The tilting head of a welding positioner hangs between two upright steel plates, each 5 mm thick, whose inner faces must stay 300 mm apart and parallel. This part joins the plates low down, at two places. At each end an M8 thread comes through an 8.5 mm hole in the plate and is tightened to at most 15 kN. It reaches 15 mm past the inner face at one end and 13 mm at the other. The plates are mild steel with a yield of 235 MPa and must not be dented. The workshop is dry but dusty, and 400 pieces are needed a year.

The length is the whole function: two square end faces, 300 mm apart, set the plates. That makes it a turning job from bright bar, faced and tapped at both ends. Free-cutting steel suits it, since nothing is welded and the threads cut cleanly.

The diameter follows from the pressure on the plates. A 16 mm bar with 0.5 mm chamfers leaves a ring from 15 mm down to the plate's 8.5 mm hole, 120 mm². At 15 kN that is 125 MPa, well below the plate's yield. A 12 mm bar would leave only 38 mm² and about 390 MPa, and the plate would dent.

Both ends are tapped M8, 20 mm deep. The longer screw takes 15 mm of that and cannot bottom before it clamps. With both ends alike, the rod cannot be fitted the wrong way round.

CAD program (CadQuery, mm):

```python
"""Tie rod."""

import math
import cadquery as cq

PITCH = 1.25  # ISO metric coarse
DRILL_POINT = 118

UPRIGHT_Y = 150
TIE_D = 16

# A tapped hole is drawn at its major diameter.
d = 8
depth = 20
drill = d - PITCH
drill_depth = depth + 3 * PITCH
point = drill / 2 / math.tan(math.radians(DRILL_POINT / 2))

hole = (
    cq.Workplane("XZ")
    .polyline([
        (0, UPRIGHT_Y + 1),
        (d / 2, UPRIGHT_Y + 1),
        (d / 2, UPRIGHT_Y - depth),
        (drill / 2, UPRIGHT_Y - depth),
        (drill / 2, UPRIGHT_Y - drill_depth),
        (0, UPRIGHT_Y - drill_depth - point),
    ])
    .close()
    .revolve(360, (0, 0), (0, 1))
)

result = (
    cq.Workplane("XY")
    .circle(TIE_D / 2)
    .extrude(UPRIGHT_Y, both=True)
    .faces("<Z or >Z")
    .chamfer(0.5)
    .cut(hole)
    .cut(hole.mirror("XY"))
)
```
